On a robot carriage, the moving end of a cable chain is held above the deck by a small welded stand. This part is the platform that the chain's end bracket sits on. One goes into each track, 60 a year.

Datum: the stand's centre in plan; y points towards the chain's free run.

- Below: two upright legs, each 12 mm thick and 40 wide, centred at x = ±104, y = 0.
- On top: the bracket, 210 mm wide, held by four M6 screws at x = ±96.25, y = 18.5 and 53.5. They reach 10 mm below its seat.
- Deck screws: four M8 socket heads lie under the platform at x = ±65, y = ±57.5. They must be tightened with a 6 mm key from above once the stand is welded.
- Load: about 1.1 m of hanging chain and cables, roughly 80 N at 0.5 m.

The hanging chain loads the platform with only some 40 Nm, so the screws set its thickness. A 10 mm S235 plate gives the M6 threads the full 10 mm that the screws reach, and the tips end flush with its underside.

It measures 240 × 155 mm. Across, it runs 10 mm past the legs' outer faces, which leaves room for their welds. Lengthwise, it runs 24 mm past the outer pair of bracket screws.

The deck screws lie in its shadow, so four 12 mm holes stand exactly above them and let the key through. They are laser cut with the outline.

The threads wait until the stand is welded. Two of them lie over the legs' inner edges, where heat and weld metal would spoil a finished thread.

CAD program (FreeCAD, mm):

```python
"""Stand top."""

import FreeCAD as App
import Part
from FreeCAD import Vector

CHAIN_HOLE_Y = 62
CHAIN_HOLES = (192.5, 35)
MOVING_PIN_Y = 1320
STAND_Y, STAND_W, STAND_L, STAND_T, STAND_R, STAND_SCREWS = 1222, 240, 155, 10, 5, (130, 115)
STAND_KEY_HOLE_D = 12


def row(count, pitch, middle=0):
    return [middle + (k - (count - 1) / 2) * pitch for k in range(count)]


def grid(x_pitch, y_pitch, x_count=2, y_count=2, at=(0, 0)):
    return [(x, y) for y in row(y_count, y_pitch, at[1]) for x in row(x_count, x_pitch, at[0])]


STAND_CHAIN_HOLES = grid(*CHAIN_HOLES, at=(0, MOVING_PIN_Y - CHAIN_HOLE_Y - STAND_Y))

part = Part.makeBox(STAND_W, STAND_L, STAND_T, Vector(-STAND_W / 2, -STAND_L / 2, 0))
part = part.makeFillet(STAND_R, [e for e in part.Edges if e.BoundBox.ZLength > STAND_T / 2])

holes = [Part.makeCylinder(6 / 2, STAND_T + 2, Vector(x, y, -1)) for x, y in STAND_CHAIN_HOLES]
for x, y in grid(*STAND_SCREWS):  # for the key to the base's screws
    holes.append(Part.makeCylinder(STAND_KEY_HOLE_D / 2, STAND_T + 2, Vector(x, y, -1)))

result = part.cut(holes)
Part.show(result)
```
